- Clamps the outer ring of a motor's front bearing into its seat, so that the shaft can't shift backwards.
- Datum: the bearing's rear face, on the shaft's axis; rearward is positive.
- Bearing: outer ring 47 mm across, standing 0.3 mm proud of an aluminium boss. Its inner ring, 28.6 mm across, turns.
- Three M3 x 16 screws come through the boss from the front at R30, 120° apart, and reach 3 mm past the datum. Once the motor is closed, nothing behind can be reached.
- Room: 74 mm across; winding resin begins 3.5 mm behind the datum.
- Loads: the screws are tightened to 0.5 N m; shocks in transport push the shaft rearward.
- 20,000 a year, dry, at about 106 °C.

Nuts behind a plate would nearly touch the resin, and couldn't be reached in the closed motor, so the plate itself holds the threads. That rules out thin sheet: it is 3 mm mild steel, which gives each M3 screw up to six threads and leaves 0.5 mm to the resin.

A flat ring with three holes is a stamping. It is pierced and blanked, tapped in a jig and zinc plated against rust.

The bore is 41 mm, so the plate overlaps the 47 mm ring by 3 mm all round and stays well clear of the turning inner ring. The outside is 69 mm, which leaves 3 mm of metal beyond each thread and 2.5 mm to the housing.

At 0.5 N m a screw pulls with about 0.5 / (0.2 x 0.003) = 830 N. Because the bearing stands proud, all three pull on the ring and not on the boss.

The part in build123d (millimetres):

```python
"""Bearing retainer."""

import math
from build123d import *

RETAINER_SCREW_R = 30
RETAINER_ANGLES = (90, 210, 330)
RETAINER_D, RETAINER_BORE, RETAINER_T = 69, 41, 3


def polar(radius, angle):
    return radius * math.cos(math.radians(angle)), radius * math.sin(math.radians(angle))


def around(radius, angles, z=0):
    """Places on a circle, each with its x pointing outward."""
    return [Location((*polar(radius, angle), z), (0, 0, angle)) for angle in angles]


with BuildPart() as retainer:
    with BuildSketch():
        Circle(RETAINER_D / 2)
        Circle(RETAINER_BORE / 2, mode=Mode.SUBTRACT)
        with Locations(*around(RETAINER_SCREW_R, RETAINER_ANGLES)):
            Circle(3 / 2, mode=Mode.SUBTRACT)
    extrude(amount=RETAINER_T)

result = retainer.part
```
